Compressed air lifts this piston to open an acid valve, and a spring drives it back. Heights are from the mounting board, with the valve shut.
- Below: the poppet, tapped M10, its face at 75.
- Cylinder: 24 mm bore from 161 to 183.5 for the stem, 80 mm bore from 185 upward. Air enters at 188 through a 5 mm hole. A weep hole at 166.5 must stay below the stem's seal.
- Spring: 60 outside, wire 8, 74 long when fitted under a seat at 279; 1170 N shut, 1450 N open.
- The cap's skirt, at 210.5, ends the lift of 5.5. The cap has a 7 mm hole in its middle, and its outer face is at 285; the valve's state must show there.
- Seals: O-rings 20 x 2 and 76 x 2, both sliding.
- Air 5 to 7 bar; acid fumes possible.
- 60 yearly.

Fumes may reach the drive, so I avoid metal and turn stem, piston and stud in one piece from PVDF. One chucking keeps both seal grooves true to each other.

The head fills the height from 191 to 205. That leaves a 6 mm air room under it, clear of the inlet hole, and puts its top exactly 74 below the spring's seat and 5.5 below the stop. At 5 bar it lifts with π/4 x (80² - 24²) x 0.5 = 2290 N, against 1450 from the spring.

Stem and head run with 0.2 play. Their grooves are 1.75 deep from the bore, so 1.65 from the part's own surface, which squeezes the sliding rings by only 12%. The stem's ring sits at 170.5, above the weep hole at all times. The spring's load meets its narrowest section there: 1170 N on a 20.5 mm root gives 3.5 MPa.

A 43 mm boss guides the spring from inside. A 6 mm pin ends flush with the cap when the valve is shut and stands 5.5 out when it is open.

CAD program (CadQuery, mm):

```python
"""Transfer piston."""

import cadquery as cq

M10 = (10, 1.5)
RUN_OUT = 2  # length of the stud's thread relief, in pitches
GROOVE_W = 2.8
PLAY = 0.2
SLIDING_GROOVE_H = 1.75  # rings that slide are squeezed by only 12%

top = 79
lift = 5.5
folds, leaf, gap = 16, 1.25, 1.5
stem = 24
stud = M10
stud_l = 12
piston_d = 80
guide = 185
room = 6
piston_h = 14
outside, wire, spring_l = 60, 8, 74

CAP_T = 6
PIN_D = 6
RIM_T = 6
CYLINDER_SPIGOT = 2
FOLD_W = 1
BELLOWS_ROOM = 2


def rod(d, start, end):
    """A round boss between two heights."""
    return cq.Workplane("XY", origin=(0, 0, start)).circle(d / 2).extrude(end - start)


def neck(root, past, start, end):
    """A square groove that is turned from one diameter to another."""
    return (
        cq.Workplane("XY", origin=(0, 0, start))
        .circle(past / 2)
        .circle(root / 2)
        .extrude(end - start)
    )


def groove(d, z, depth):
    """O-ring groove in a shaft; d is the diameter that the ring seals on."""
    return neck(d - 2 * depth, d, z - GROOVE_W / 2, z + GROOVE_W / 2)


piston_top = guide + room + piston_h
piston_foot = top - RIM_T + BELLOWS_ROOM
fold_pitch = 2 * leaf + gap + FOLD_W
bellows_rim = piston_foot + folds * fold_pitch
spigot_foot = bellows_rim + RIM_T
barrel_top = spigot_foot + CYLINDER_SPIGOT
stem_seal_z = barrel_top + 7.5
spring_seat = piston_top + spring_l
relief_d = round(stud[0] - 1.4 * stud[1], 1)

piston = (
    rod(stem - PLAY, piston_foot, piston_top)
    .union(rod(piston_d - PLAY, piston_top - piston_h, piston_top))
    .union(rod(outside - 2 * wire - 1, piston_top, spring_seat - lift - 1))  # guides the spring
    .union(rod(PIN_D, piston_top, spring_seat + CAP_T))  # stands out of the cap when the valve is open
    .faces("<Z or >Z")
    .edges()
    .chamfer(0.5)
)
piston = (
    piston.union(rod(stud[0], piston_foot - stud_l, piston_foot))
    .faces("<Z")
    .edges()
    .chamfer(0.8 * stud[1])
)
piston = (
    piston.cut(neck(relief_d, stud[0], piston_foot - RUN_OUT * stud[1], piston_foot))
    .cut(groove(stem, stem_seal_z, SLIDING_GROOVE_H))
    .cut(groove(piston_d, piston_top - piston_h / 2, SLIDING_GROOVE_H))
)

result = piston
```
